- Hangs a 2 kg control transformer on a cabinet panel and holds it by its core.
- Datum: depths from the panel, the rest from the core's middle.
- Core: 84 mm wide, 70 mm high, from 17.5 to 53.5 mm deep.
- The coil bulges out behind it to 3.9 mm from the panel: 55.2 mm wide, 41.4 mm high, upright edges rounded to 13.3 mm.
- An earth bolt, 28 mm below the middle, ends 9.8 mm from the panel.
- Four screws with 8 mm heads enter the core from behind, after this part is on, at ±35 and ±28 mm.
- From 34 mm depth forward, a cover leaves 37.8 mm above and below the middle.
- Panel: four M4 pan-head screws, 64.5 × 105 mm apart, the upper two already started. Room: 100 × 130 mm.
- A screwdriver pushes the core toward the panel with 100 N, up to 33 mm above or below the middle.
- 40 °C air; 20,000 a year.

The plate has to reach the core past a coil that almost touches the panel.

**Process.** One blank of 1.5 mm DC01 is pressed and pierced. This steel bends and welds easily. Paint follows welding.

**Web.** It stands 5 mm off the panel, so its front clears the earth bolt by 3.3 mm. The coil comes further back than that, and passes through a 48 × 44 mm window. Four 9 mm holes, open toward the cheeks, let the core's screws in.

**Cheeks.** They stand 84.2 mm apart and overlap the core by 18.5 mm. Each has two 4 mm holes for plug welds, 26 mm apart. If one cheek took the whole push, a weld would carry 100 × 33 / 26 + 50 = 177 N, or 14 MPa.

**Flanges.** The upper keyholes have 9.5 mm eyes that pass over the started screws. The lower slots accept rows 101 to 106.6 mm apart.

**Bends.** Dimples stiffen the steps between web and flanges. Relief slots beside the cheeks let each step form without tearing the web.

CAD program (CadQuery, mm):

```python
"""Back plate."""

import cadquery as cq

MIDDLE = 58
UNIT = 14
CORE_HOLE_X, CORE_HOLE_Z = 2.5 * UNIT, 2 * UNIT
SHEET, BEND = 1.5, 1
FLANGE_X, STEP_X, STEP_Z, WEB_BACK, RELIEF = 41, 30.3, 40.5, 5, 2.2
CHEEK_X, CHEEK_Z, CHEEK_FRONT = 3 * UNIT + 0.1, 37.2, 36
FIX_X, FIX_Z, FIX_SLOT, EYE_Z, EYE_D = 32.25, 53.3, 5.5, 47.7, 9.5
PLUG_D, PLUG_DEPTH, PLUG_Z = 4, 22, 13
NOTCH, NOTCH_X, NOTCH_Z, NOTCH_DEPTH = (13, 8), 44, 30.5, 9
CHEEK_SLOT, CHEEK_SLOT_DEPTH, CHEEK_SLOT_Z = (7, 2), 18.5, (-19.5, -27.5)
COIL_WINDOW, ACCESS_D = (48, 44, 2), 9
FLANGE_DART_X, WEB_DART_X = 22.7, 16.3


def rounded(sheet, bends):
    """The sheet with the edges around the given midpoints rounded."""
    for midpoint, radius in bends:
        sheet = sheet.edges(cq.selectors.NearestToPointSelector(midpoint)).fillet(radius)
    return sheet


def dart():
    """The rib and the groove of a stiffening dimple, in a bend whose inside opens to -y and +z."""
    slant = cq.Plane(origin=(0, 1, -1), xDir=(1, 0, 0), normal=(0, 1, 1))
    rib = (
        cq.Workplane(slant)
        .circle(2 * SHEET)
        .extrude(5, both=True)
        .intersect(cq.Workplane("XY").box(8, 3, 3).translate((0, -1, 1)))
    )
    groove = cq.Workplane(slant).circle(SHEET).extrude(2 * SHEET, both=True)
    return rib, groove


web, cheek = WEB_BACK + SHEET, CHEEK_X
rib, groove = dart()

# Flange and step of one quarter
plate = rounded(
    cq.Workplane("YZ")
    .polyline([(0, MIDDLE), (-SHEET, MIDDLE), (-SHEET, STEP_Z), (-web, STEP_Z), (-web, 0),
               (-WEB_BACK, 0), (-WEB_BACK, STEP_Z - SHEET), (0, STEP_Z - SHEET)])
    .close()
    .extrude(FLANGE_X),
    [
        ((FLANGE_X / 2, -SHEET, STEP_Z), BEND),
        ((FLANGE_X / 2, -web, STEP_Z), BEND + SHEET),
        ((FLANGE_X / 2, -WEB_BACK, STEP_Z - SHEET), BEND),
        ((FLANGE_X / 2, 0, STEP_Z - SHEET), BEND + SHEET),
    ],
)
plate = plate.cut(
    cq.Workplane("XZ", origin=(0, BEND - WEB_BACK, 0))
    .moveTo(STEP_X, 0)
    .rect(FLANGE_X, MIDDLE, centered=False)
    .extrude(web)
)

# The cheek that is welded to the core
plate = plate.union(
    rounded(
        cq.Workplane("XY")
        .polyline([(0, -WEB_BACK), (0, -web), (cheek, -web), (cheek, -CHEEK_FRONT),
                   (cheek + SHEET, -CHEEK_FRONT), (cheek + SHEET, -WEB_BACK)])
        .close()
        .extrude(CHEEK_Z),
        [
            ((cheek, -web, CHEEK_Z / 2), BEND),
            ((cheek + SHEET, -WEB_BACK, CHEEK_Z / 2), BEND + SHEET),
        ],
    )
)

front = cq.Workplane("XZ")
window_x, window_z, window_radius = COIL_WINDOW
plate = (
    plate
    .cut(
        front.polyline([(FLANGE_X, MIDDLE - 4), (FLANGE_X, MIDDLE), (FLANGE_X - 2.3, MIDDLE)])
        .close()
        .extrude(NOTCH_DEPTH)
    )
    .cut(front.rect(window_x, window_z).extrude(NOTCH_DEPTH).edges("|Y").fillet(window_radius))
    .cut(
        front.center(STEP_X + RELIEF / 2, CHEEK_Z - 0.7)
        .slot2D(3.6, RELIEF, 90)
        .extrude(NOTCH_DEPTH)
    )
    .cut(front.center(NOTCH_X, NOTCH_Z).rect(*NOTCH).extrude(NOTCH_DEPTH))
    # for a screw that enters the core from behind
    .cut(front.center(CORE_HOLE_X, CORE_HOLE_Z).circle(ACCESS_D / 2).extrude(NOTCH_DEPTH))
)

side = cq.Workplane("YZ", origin=(cheek, 0, 0))
# for a plug weld
plate = plate.cut(side.center(-PLUG_DEPTH, PLUG_Z).circle(PLUG_D / 2).extrude(SHEET))

flange_dart = (FLANGE_DART_X, -SHEET, STEP_Z)
web_dart = (WEB_DART_X, -WEB_BACK, STEP_Z - SHEET)
plate = (
    plate
    .union(rib.translate(flange_dart))
    .union(rib.rotate((0, 0, 0), (1, 0, 0), 180).translate(web_dart))
    .cut(groove.translate(flange_dart))
    .cut(groove.rotate((0, 0, 0), (1, 0, 0), 180).translate(web_dart))
    .mirror("XY", union=True)
)

plate = (
    plate
    .cut(front.center(FIX_X, EYE_Z).circle(EYE_D / 2).extrude(SHEET))
    .cut(
        front.pushPoints([(FIX_X, s * (FIX_Z + EYE_Z) / 2) for s in (1, -1)])
        .slot2D(FIX_Z - EYE_Z + FIX_SLOT, FIX_SLOT, 90)
        .extrude(SHEET)
    )
    .cut(
        side.pushPoints([(-CHEEK_SLOT_DEPTH, z) for z in CHEEK_SLOT_Z])
        .rect(*CHEEK_SLOT)
        .extrude(SHEET)
    )
    .mirror("YZ", union=True)
)

result = plate
```
